We need a bearing for the output shaft of a small gear motor. The shaft is brass, 4.95 across, and turns at 15 rpm under a side load of about 10 N, or up to 30 N when someone forces it.

The bearing sits in a steel front plate with a drawn collar. The collar's bore is 8.2 and runs from the plate's underside, z = 0, up to 2.3; the lower edge has a 0.2 lead-in. Nothing should stand above the collar.

An acetal gear on the shaft has its upper face at z = -0.6. Another gear's hub, 2.1 across, stands 5.86 mm from the shaft's axis and may rise to z = 0. The shaft may rise by 0.2 before the bearing stops that gear, and a push from below must not drive the bearing out. The shaft is fed in from below during assembly.

It gets grease once and no care after that. We make 2,000,000 motors a year, with one bearing in each.

Thirty newtons over 5 × 2.4 mm of bore is 2.5 MPa, so a plain plastic bearing is plenty. Acetal runs well on brass with one greasing, keeps its size in damp, and is cheap to injection mould in this number.

The flange goes on the inside. It is 0.4 thick and 9 across, so it stops the gear after the 0.2 rise, and any push from below seats the bush more firmly. The body is 8.28 across, a press of 0.08 in the collar, with a chamfered nose to start it. It ends flush at 2.3.

Pressing closes the bore, so I mould it at 5.1 and expect about 5.02 once fitted. That leaves 0.07 of play on the shaft. A 0.3 chamfer at the flange end guides the shaft in.

CAD program (CadQuery, mm):

```python
"""Output bush."""

import cadquery as cq

FRONT_T = 0.8
COLLAR_D = 9
COLLAR_H = 1.5
COLLAR_BORE = COLLAR_D - FRONT_T  # the drawn collar is half a sheet thick
BUSH_BORE, BUSH_PRESS = 5.1, 0.08  # the press closes the bore to 5.02
BUSH_FLANGE_D, BUSH_FLANGE_T, BUSH_LEAD_IN = 9, 0.4, 0.3

top = FRONT_T + COLLAR_H
bore, seat = BUSH_BORE / 2, (COLLAR_BORE + BUSH_PRESS) / 2
bush = (
    cq.Workplane("XZ")
    .polyline([
        (bore + BUSH_LEAD_IN, -BUSH_FLANGE_T),
        (BUSH_FLANGE_D / 2, -BUSH_FLANGE_T),
        (BUSH_FLANGE_D / 2, 0),
        (seat, 0),
        (seat, top - BUSH_LEAD_IN),
        (seat - BUSH_LEAD_IN / 2, top),
        (bore, top),
        (bore, BUSH_LEAD_IN - BUSH_FLANGE_T),
    ])
    .close()
    .revolve(360, (0, 0, 0), (0, 1, 0))
)

result = bush
```
